- Upright at the end of a mesh guard fence beside a stacking gantry.
- Datum: the floor. A foot plate 6 mm thick, 60 x 120 mm, is anchored there.
- The fence's top rail, 40 mm wide, passes over the post with its underside at 1,555 mm. Both its ends are fixed to the gantry's legs.
- A lower rail, 40 mm wide, butts against the post between 625 and 685 mm.
- Someone may lean on it at mid-height with 500 N.
- Indoors, dusty, with pallet trucks nearby. Twelve a year.

Foot plate and top rail hold the post at both ends, so it works as a supported strut and not as a free-standing mast. A light tube will do.

I choose 40 x 40 x 3 mm in S235. Its 40 mm faces match the rails' width, so rail and post lie flush and the mesh can run past. A 500 N push at mid-height gives 500 x 1.55 / 4 = 194 N m, about 42 MPa.

The length is what remains between foot plate and rail: 1,555 less 6 is 1,549 mm. Both ends are sawn square and welded, which also closes the tube against dust and damp. There are no holes.

CAD program (build123d, mm):

```python
"""Right post. It stands on z = 0, the top of its foot plate, 6 mm above the floor."""

from collections import namedtuple
from math import radians, tan
from build123d import *

UP = (0, 0, 1)
ON_BASE = (Align.CENTER, Align.CENTER, Align.MIN)
Section = namedtuple("Section", "w h wall", defaults=(0, 0))  # round (d), flat (w, h) or box (w, h, wall)
POST = Section(40, 40, 3)
FENCE_RAIL = Section(40, 60, 3)
FENCE_Z = (625, 1615)
POST_PLATE = (60, 120, 6)


def rod(d, length, at=(0, 0, 0), along=UP, mode=Mode.ADD):
    with Locations(Plane(origin=at, z_dir=along).location):
        Cylinder(d / 2, length, align=ON_BASE, mode=mode)


def drill(holes):
    for hole in holes:
        rod(hole.d, hole.depth, hole.at, hole.along, Mode.SUBTRACT)
        if hole.kind == "sink":
            with Locations(Plane(origin=hole.at, z_dir=hole.along).location):
                Cone(hole.size / 2, 1, hole.size / 2 - 1, align=ON_BASE, mode=Mode.SUBTRACT)


def section_of(section):
    w, h, wall = section
    with BuildSketch(mode=Mode.PRIVATE) as cut:
        if wall:
            RectangleRounded(w, h, 2 * wall)
            RectangleRounded(w - 2 * wall, h - 2 * wall, wall, mode=Mode.SUBTRACT)
        elif h:
            Rectangle(w, h)
        else:
            Circle(w / 2)
    return cut.sketch


section = POST
length = FENCE_Z[1] - FENCE_RAIL.h - POST_PLATE[2]
holes = ()
mitres = (0, 0)

with BuildPart() as piece:
    spare = section.h if any(mitres) else 0
    extrude(Pos(0, 0, -spare) * section_of(section), length + 2 * spare)
    if spare:
        split(bisect_by=Plane((0, 0, 0), z_dir=(0, -tan(radians(mitres[0])), 1)), keep=Keep.TOP)
        split(bisect_by=Plane((0, 0, length), z_dir=(0, -tan(radians(mitres[1])), 1)), keep=Keep.BOTTOM)
    drill(holes)

result = piece.part
```
